A fixture stands on a machine's platform on four side bars. This fifth bar drops into a groove across the platform and fixes the fixture from front to back.

Measured from the bar's centre, on the underside of the plate that carries it, in mm:
- The groove takes a bar 6.35 wide and 124 long.
- The platform's seat lies 9.5 below the plate. The side bars alone carry the weight.
- The plate has M2 threads at 28 either side of centre, and 3 mm dowels at 45 either side, standing 4 proud.
- A 3.175 mm check pin passes straight through the centre.
- Front-to-back load 50 N.
- It is lowered by hand, often without a clear view of the groove.
- Clean room, no grease; 40 a year.

Since the side bars must carry the weight, this one is 9 mm high and stops 0.5 mm short of the seat. I mill it from 6061-T6 bar, 6.35 × 124 mm, and round both long edges by 3 mm, so that it finds the groove by itself.

The dowels take the load, 25 N each: 25 / 7.07 mm² = 3.5 MPa. One enters a round hole and the other a slot 0.5 mm longer, so their spacing can't bind. The M2 screws only hold the bar on. Their heads sit 4 mm deep in counterbores, safely below the rounded top.

The centre hole is 3.6 mm. That leaves the check pin free, so the plate guides it and not the bar, and keeps 1.4 mm of metal on each side.

The model, in build123d:

```python
"""Lower crossbar, drawn upside down: z = 0 lies against the plate's underside, and the rounded top points down in use."""

from build123d import *

CLEAR = {2: 2.4, 3: 3.4, 4: 4.5}
CBORE = {2: 4.4, 3: 6, 4: 8}
DOWEL_D = 3
PRESS, SLIP = 0.01, 0.03  # reamers under and over size, for ISO 2338 m6 pins
REAM_STOCK, REAM_SHORT = 0.2, 0.5  # the drill before a reamer is so much smaller and deeper
SLOT_PLAY = 0.5  # the bar locates by a hole and a slot, so that the dowels can't bind
RAIL_REAR_X = 62
CROSSBAR_W, CROSSBAR_H, CROSSBAR_R, CROSSBAR_WAY_D = 6.35, 9, 3, 3.6
CROSSBAR_SCREW_X, CROSSBAR_SEAT = 28, 5
CROSSBAR_DOWEL_X = 45
CROSSBAR_HOLE_DEPTH = 4.5
DOWN = (0, 0, -1)


def both(points):
    """The points and their mirror images in x."""
    return [(s * x, v) for s in (-1, 1) for x, v in points]


def level(points, z):
    return [(Vector(p).X, Vector(p).Y, z) for p in points]


def facing(points, way):
    return [Location(Plane(p, z_dir=way)) for p in points]


def blind_holes(points, way, d, depth, drill_d, drill_depth):
    """Tapped or reamed holes in the face that looks toward way, with the drilled hole beyond."""
    with Locations(*facing(points, way)):
        Hole(d / 2, depth)
        Hole(drill_d / 2, drill_depth)


def dowel_seats(points, way, depth, fit=-PRESS):
    blind_holes(points, way, DOWEL_D + fit, depth, DOWEL_D - REAM_STOCK, depth + REAM_SHORT)


def slots(places, pin_d, plane=Plane.XY):
    with BuildSketch(plane) as sketch:
        with Locations(*places):
            SlotCenterToCenter(SLOT_PLAY, pin_d + SLIP)
    return sketch.sketch


lower = True

with BuildPart() as bar:
    with BuildSketch():
        Rectangle(2 * RAIL_REAR_X, CROSSBAR_W)
    extrude(amount=CROSSBAR_H)
    fillet(bar.edges().filter_by(Axis.X).group_by(Axis.Z)[-1], CROSSBAR_R)
    with Locations(*level(both([(CROSSBAR_SCREW_X, 0)]), CROSSBAR_H)):
        CounterBoreHole(CLEAR[2] / 2, CBORE[2] / 2, CROSSBAR_H - CROSSBAR_SEAT)
    dowel_seats(both([(CROSSBAR_DOWEL_X, 0)]), DOWN, CROSSBAR_HOLE_DEPTH, SLIP)
    extrude(slots([(-CROSSBAR_DOWEL_X, 0)], DOWEL_D), CROSSBAR_HOLE_DEPTH, mode=Mode.SUBTRACT)
    if lower:  # lets the check pin through
        Hole(CROSSBAR_WAY_D / 2)

result = bar.part
```
